Needed: the turning piece that joins a feed roller to its chain wheel, on a fixed axle. 1,200 a year.

Distances are from the axle's collar, outward:
- Axle: ground steel, 19.96 mm, greased from a hole at 30 mm. A washer at 52.6 mm keeps the piece on.
- Chain wheel: 18 teeth, 5.3 mm thick, from 5.5 to 10.8 mm, with a 25 mm bore and two 5.5 mm holes, 35 mm apart.
- A cover sheet from 18.5 to 20.4 mm has a 57 mm hole for this piece; the gap should keep chips out.
- Roller: a 6 mm web from 43.5 mm, with a 28 mm bore and two 9 mm holes, 44 mm apart. Users change rollers with a hand key.
- Loads: 14 N m, 420 N at the roller, 510 N of chain pull, up to 90 rpm both ways.

Iron can be its own bearing: its graphite helps the grease, so the 20 mm bore runs straight on the axle with no bush to replace. The bore is 52 mm long, nearly the whole room. Even with chain and roller pulling the same way, 930 N is about 0.9 MPa on average, at less than 0.1 m/s.

The shape is all steps, turned from continuous-cast bar. A 24.96 mm spigot centres the chain wheel against a shoulder, where two M5 threads hold it. At the other end a 27.96 mm spigot centres the roller, with two M8 threads in the face behind it. So two screws free the roller, and the chain stays shut in its case.

Where the piece passes the cover it is 56 mm across, which leaves a gap of 0.5 mm all round against chips. That also leaves 2 mm of iron outside the M8 threads.

CAD program (build123d, mm):

```python
"""Roller carrier. The axle lies along z: its collar ends at z = 87, and +z is outward."""

import math
from typing import NamedTuple
from build123d import *

UP, DOWN = (0, 0, 1), (0, 0, -1)
CUT = Mode.SUBTRACT
PITCH = {4: 0.7, 5: 0.8, 6: 1, 8: 1.25, 10: 1.5, 12: 1.75, 14: 2, 16: 2}  # ISO 261 coarse
RUN = 0.04
LEAD_IN = 0.5
DRILL_POINT = 140


def tan(angle):
    return math.tan(math.radians(angle))


class Bore(NamedTuple):
    """A hole from its mouth along way. kind: drill, flat (counterbore), tap, ream or bore; fine: a pitch that isn't the coarse one."""
    at: tuple
    way: tuple
    d: float
    depth: float
    kind: str = "drill"
    fine: float = 0

    @property
    def pitch(self):
        return self.fine or PITCH[self.d]

    @property
    def pilot(self):
        """Diameter and depth of the drill that opens it."""
        if self.kind == "tap":
            return round(self.d - self.pitch + 0.01, 1), self.depth + 2 * self.pitch
        if self.kind == "ream":
            return round(self.d - (0.2 if self.d <= 13 else 0.5), 1), self.depth + 1
        return self.d, self.depth


def stepped(start, *steps, edge=LEAD_IN, hollow=False):
    """A turned outline as (diameter, z), from steps (diameter, z at its end); every outer corner is chamfered."""
    air, way, line = (1e6, -1, []) if hollow else (0, 1, [])
    sizes = [air, *(d for d, _ in steps), air]
    for before, (d, end), after in zip(sizes, steps, sizes[2:]):
        for other, z, along in ((before, start, 1), (after, end, -1)):
            c = min(edge, way * (d - other) / 2, (end - start) / 3)
            line += [(d - 2 * way * c, z), (d, z + along * c)][::along] if c > 0 else [(d, z)]
        start = end
    return [p for k, p in enumerate(line) if k == 0 or math.dist(p, line[k - 1]) > 1e-6]


def hollow(start, *steps, edge=LEAD_IN):
    return stepped(start, *steps, edge=edge, hollow=True)


ROLLER_WIDTH = 50
TOOTH_WIDTH = 5.3
FRONT_LENGTH = 14
CASE_FLOOR = 87
CASE_RIM = 105.5
SHIM = 1
FRONT_SPROCKET = CASE_FLOOR + SHIM + 0.2
AXLE = 20
SHEET = 1.9
ROLLER_BACK = CASE_RIM + SHEET + 1.1
HUB_THICK = 6
HUB_PILOT = 28
HUB_WEB = ((ROLLER_WIDTH - HUB_THICK) / 2, (ROLLER_WIDTH + HUB_THICK) / 2)  # in the middle: a roller goes on either way round
CARRIER_D, CARRIER_FACE, CARRIER_END = 56, ROLLER_BACK + HUB_WEB[0], ROLLER_BACK + HUB_WEB[1] + 3
ROLLER_SPROCKET_Z = FRONT_SPROCKET + (FRONT_LENGTH - TOOTH_WIDTH) / 2
CARRIER_SHOULDER, SPROCKET_PILOT = ROLLER_SPROCKET_Z + TOOTH_WIDTH, 25
CARRIER_OUTSIDE = stepped(CASE_FLOOR + 0.1, (SPROCKET_PILOT - RUN, CARRIER_SHOULDER), (44, CASE_RIM - 1.5), (CARRIER_D, CARRIER_FACE), (HUB_PILOT - RUN, CARRIER_END))
CARRIER_INSIDE = hollow(CASE_FLOOR + 0.1, (AXLE, CARRIER_END))
ROLLER_BOLTS, SPROCKET_BOLTS = [(22, 0), (-22, 0)], [(0, 17.5), (0, -17.5)]
CARRIER_HOLES = [*[Bore((*p, CARRIER_FACE), DOWN, 8, 16.5, "tap") for p in ROLLER_BOLTS],
                 *[Bore((*p, CARRIER_SHOULDER), UP, 5, 12.5, "tap") for p in SPROCKET_BOLTS]]


def turned(outside, inside=None, plane=Plane.XZ):
    """The half section of a round piece, for revolve."""
    inside = inside or [(0, outside[0][1]), (0, outside[-1][1])]
    if inside[0][1] > outside[0][1]:
        inside = [(0, outside[0][1]), *inside]
    with BuildSketch(plane) as half:
        Polygon(*[(d / 2, z) for d, z in dict.fromkeys([*outside, *inside[::-1]])], align=None)
    return half.sketch


def spun(outline, at=(0, 0, 0), way=UP):
    """A round lump from its outline (diameter, distance along way)."""
    corners = dict.fromkeys([(0, outline[0][1]), *outline, (0, outline[-1][1])])
    lump = Solid.revolve(Face(Wire.make_polygon([(d / 2, 0, z) for d, z in corners])), 360, Axis.Z)
    return lump.moved(Plane(at, z_dir=way).location * Rot(0, 0, 37))


def drill(holes):
    """Takes the holes out of the piece that is being built."""
    tools = []
    for hole in holes:
        (pilot, deep), d = hole.pilot, hole.d
        outline = [(d, 0), (d, hole.depth)]
        if hole.kind in ("ream", "bore"):
            outline = [(d + 2 * LEAD_IN, 0), (d, LEAD_IN), (d, hole.depth)]
        if hole.kind in ("tap", "ream"):
            outline += [(pilot, hole.depth), (pilot, deep)]
        if hole.kind not in ("flat", "bore"):
            outline += [(0, deep + pilot / 2 / tan(DRILL_POINT / 2))]
        tools.append(spun(outline, hole.at, hole.way))
    if tools:
        add(tools, mode=CUT)


outside = CARRIER_OUTSIDE
inside = CARRIER_INSIDE
holes = CARRIER_HOLES

with BuildPart() as piece:
    revolve(turned(outside, inside), Axis.Z)
    drill(holes)

result = piece.part
```
